- Keeps the battery in place in a quadcopter's belly, yet lets the owner pull it out at the tail by hand.
- Datum: craft centre; y toward the tail; z 0 on the shells' parting plane.
- Battery: 100 g, 37 mm wide and 19 mm high, from y -37 to 31, on rails at z -30.3.
- Shell: four screw posts at x ±25, y ±16, tops at z -29.3, for 2.2 mm screws. Nothing of the tray ahead of y -38.9.
- Door: 3.2 mm hinge pins along x at y 38.5, z -33.2, lying in cradles from x ±21 outward that are open above, with tops at z -31.45. The pins must not lift out. Two door ribs need a stop at y 42, x ±19.5, below z -26. The door's latch, x ±4.5 and z -15.4 to -8.6, reaches forward to y 34 and must stay clear.
- Circuit board above: underside at z -4, rear edge at y 30.
- Two 2 mm supply leads pass behind the board at x -0.7 and 4.7, z 3.2, and must not pull on their solder.
- Half-metre falls; 50,000 a year.

One ABS moulding can roof the battery, latch it, trap the hinge and hold the leads, which saves separate small parts.

It is a tunnel, open below, 38 mm wide at its roof and with 0.3 mm above the pack. Over the last 5.5 mm the mouth flares 1.7 mm a side to lead the pack in. Below the flare the walls keep square ends at y 42, where the door's ribs stop.

Two slits in the 1.3 mm roof free a tongue 8 mm wide with a barb 1.3 mm deep behind the pack. Letting the pack by strains it about 1.5 x 1.3 x 1.3 / 12.7² = 1.6%, which ABS stands for a moment. A 50 degree ramp should let go at 5 to 10 N, at least five times the pack's weight; that needs a test. It will not hold the pack in a fall on the tail: half a metre, stopped in 20 mm, throws the pack back with about 0.1 x 9.81 x 500 / 20 = 25 N, and the shut door must then catch it. A 3 mm rib stiffens the roof across the tongue's root.

Two toes reach down over the pins with 0.15 mm of play. A notched fork rises behind the board and grips the leads. Ears take the four screws, and three windows lighten the roof.

CAD program (CadQuery, mm):

```python
"""Battery tray. Roofs the battery and holds it by a springy clip, with a rib across its root.
Two toes trap the door's pins, and a fork grips the supply leads."""

import math
import cadquery as cq

WALL = 1.5
CORE_DRAFT = 0.6  # ribs, bosses and bores
CLEAR_D = 2.4
FIT = 0.15  # a side, where one moulding sits in another
PACK_H = 19
PACK_Y = (-37, 31)
PACK_Z = -30.3
CELL_R = 9.2
PACK_EDGE = 1
BAY_HALF, TRAY_WALL, TRAY_ROOF_Z, TRAY_END = 19, 1.3, -11, 42
TRAY_SCREWS = [(x, y) for x in (-25, 25) for y in (-16, 16)]
TRAY_EAR, TRAY_WINDOW, TRAY_WINDOWS_Y = 3.3, (12, 5.5), (-26, -11, 4)
MOUTH_Y, MOUTH_FLARE, MOUTH_SILL = 36.5, 1.7, -26  # the bay opens to the width of the doorway
PACK_CLIP_X, PACK_CLIP_Y, CLIP_RIB_H = (-CELL_R - 4, -CELL_R + 4), (19, 35), 3
PACK_BARB, PACK_RAMP = 1.3, 50
FORK_X, FORK_HALF, FORK_Y, FORK_Z, SUPPLY_LEAD_D = 2, 5.6, (31.1, 33.2), 3.2, 2
HINGE_Y = 38.5
HINGE_Z = -33.2
HINGE_PIN_D = 3.2
HINGE_PIN_L = 3.6
CRADLE_HALF = 3.2
DOOR_HALF = 20.6
SUPPLY_PITCH = 5.4


def lean(height, degrees):
    return abs(height) * math.tan(math.radians(degrees))


def drafted(points, z0, z1, draft=CORE_DRAFT):
    """A prism that has the outline at z0 and narrows toward z1."""
    return cq.Workplane("XY", origin=(0, 0, z0)).polyline(points).close().extrude(z1 - z0, taper=draft)


def block(x0, x1, y0, y1, z0, z1, corner=0, draft=CORE_DRAFT):
    """A block with round corners that narrows from z0 toward z1."""
    outline = cq.Workplane("XY", origin=((x0 + x1) / 2, (y0 + y1) / 2, z0)).rect(
        abs(x1 - x0) - 2 * corner, abs(y1 - y0) - 2 * corner
    )
    if corner:
        outline = outline.offset2D(corner)
    return outline.extrude(z1 - z0, taper=draft)


def across(points, x0, x1):
    """An outline in y and z, from x0 to x1."""
    return cq.Workplane("YZ", origin=(x0, 0, 0)).polyline(points).close().extrude(x1 - x0)


def tray_body():
    """The tunnel's outer shape, from its foot up."""
    half = BAY_HALF + TRAY_WALL + lean(PACK_H, CORE_DRAFT)
    return block(-half, half, PACK_Y[0] - 0.4 - TRAY_WALL, TRAY_END, PACK_Z + 1, TRAY_ROOF_Z + TRAY_WALL, 1.5)


def tray_bay():
    half = BAY_HALF + lean(PACK_H + 6, CORE_DRAFT)
    return block(-half, half, PACK_Y[0] - 0.4, TRAY_END + 6, PACK_Z - 6, TRAY_ROOF_Z, 0.5)


def funnel(half, end):
    """The plan of the bay's mouth: half wide where the flare begins, and running on to y = end."""
    flared = half + MOUTH_FLARE * (end - MOUTH_Y) / (TRAY_END - MOUTH_Y)
    return [(-half, MOUTH_Y), (half, MOUTH_Y), (flared, end), (-flared, end)]


def tray_mouth():
    """Leads the pack in. Under its sill the walls keep their square ends, which stop the door."""
    return drafted(funnel(BAY_HALF + 0.2, TRAY_END + 1), TRAY_ROOF_Z + 3, MOUTH_SILL)


def ramp(z):
    return (PACK_Y[1] + 0.1 - PACK_EDGE / 2 + (PACK_Z + PACK_H - z) / math.tan(math.radians(PACK_RAMP)), z)


foot, toe, roof, end = PACK_Z + 1, HINGE_Z + HINGE_PIN_D / 2 + FIT, TRAY_ROOF_Z, PACK_Y[1] + 2.6
(wide, long), barb, notch = TRAY_WINDOW, PACK_Z + PACK_H - PACK_BARB, 0.42 * SUPPLY_LEAD_D
(clip_root, clip_tip), clip_top = PACK_CLIP_Y, roof + TRAY_WALL

tray = tray_body().union(drafted(funnel(BAY_HALF + TRAY_WALL, TRAY_END), foot, roof))
for x, y in TRAY_SCREWS:
    tray = tray.union(block(
        math.copysign(BAY_HALF, x), math.copysign(abs(x) + TRAY_EAR, x), y - TRAY_EAR, y + TRAY_EAR, foot, foot + WALL, 1,
    ))
tray = tray.cut(tray_bay()).cut(tray_mouth())
tray = tray.cut(across(
    [(end, roof + 3), (end + 0.1, roof - 1), (TRAY_END + 1, roof - 11), (TRAY_END + 1, roof + 3)], -30, 30,
))

hinge_y = (HINGE_Y - CRADLE_HALF + 0.3, HINGE_Y + CRADLE_HALF - 0.3)
for s in (-1, 1):
    tray = tray.union(block(s * (DOOR_HALF + 0.4), s * (DOOR_HALF + HINGE_PIN_L), *hinge_y, foot, toe))
for s in (-1, 1):
    tray = tray.union(block(s * (BAY_HALF + 0.5), s * (DOOR_HALF + HINGE_PIN_L), *hinge_y, foot, foot + WALL))

tray = tray.union(across(
    [ramp(roof), ramp(barb), (ramp(barb)[0] + 0.4, barb), (clip_tip, roof), (clip_tip - 0.1, clip_top), (ramp(roof)[0], clip_top)],
    *PACK_CLIP_X,
))
tray = tray.union(block(
    -BAY_HALF - 0.8, BAY_HALF + 0.8, clip_root - 1.7, clip_root - 0.5, clip_top, clip_top + CLIP_RIB_H,
))
tray = tray.union(block(
    FORK_X - FORK_HALF, FORK_X + FORK_HALF, *FORK_Y, roof + TRAY_WALL, FORK_Z + SUPPLY_LEAD_D,
))
for x in (FORK_X - SUPPLY_PITCH / 2, FORK_X + SUPPLY_PITCH / 2):
    tray = tray.cut(block(x - notch, x + notch, 28, 36, FORK_Z + SUPPLY_LEAD_D, FORK_Z - SUPPLY_LEAD_D / 2))
for x, s in zip(PACK_CLIP_X, (-1, 1)):
    tray = tray.cut(block(x, x + s * 1.2, clip_root, end + 1, roof + 3, roof - 1, draft=0))
for y in TRAY_WINDOWS_Y:
    tray = tray.cut(block(-wide, wide, y - long, y + long, roof + 3, roof - 1, 3))
tray = tray.cut(
    cq.Workplane("XY", origin=(0, 0, foot)).pushPoints(TRAY_SCREWS).circle(CLEAR_D / 2).extrude(WALL)
)

result = tray
```
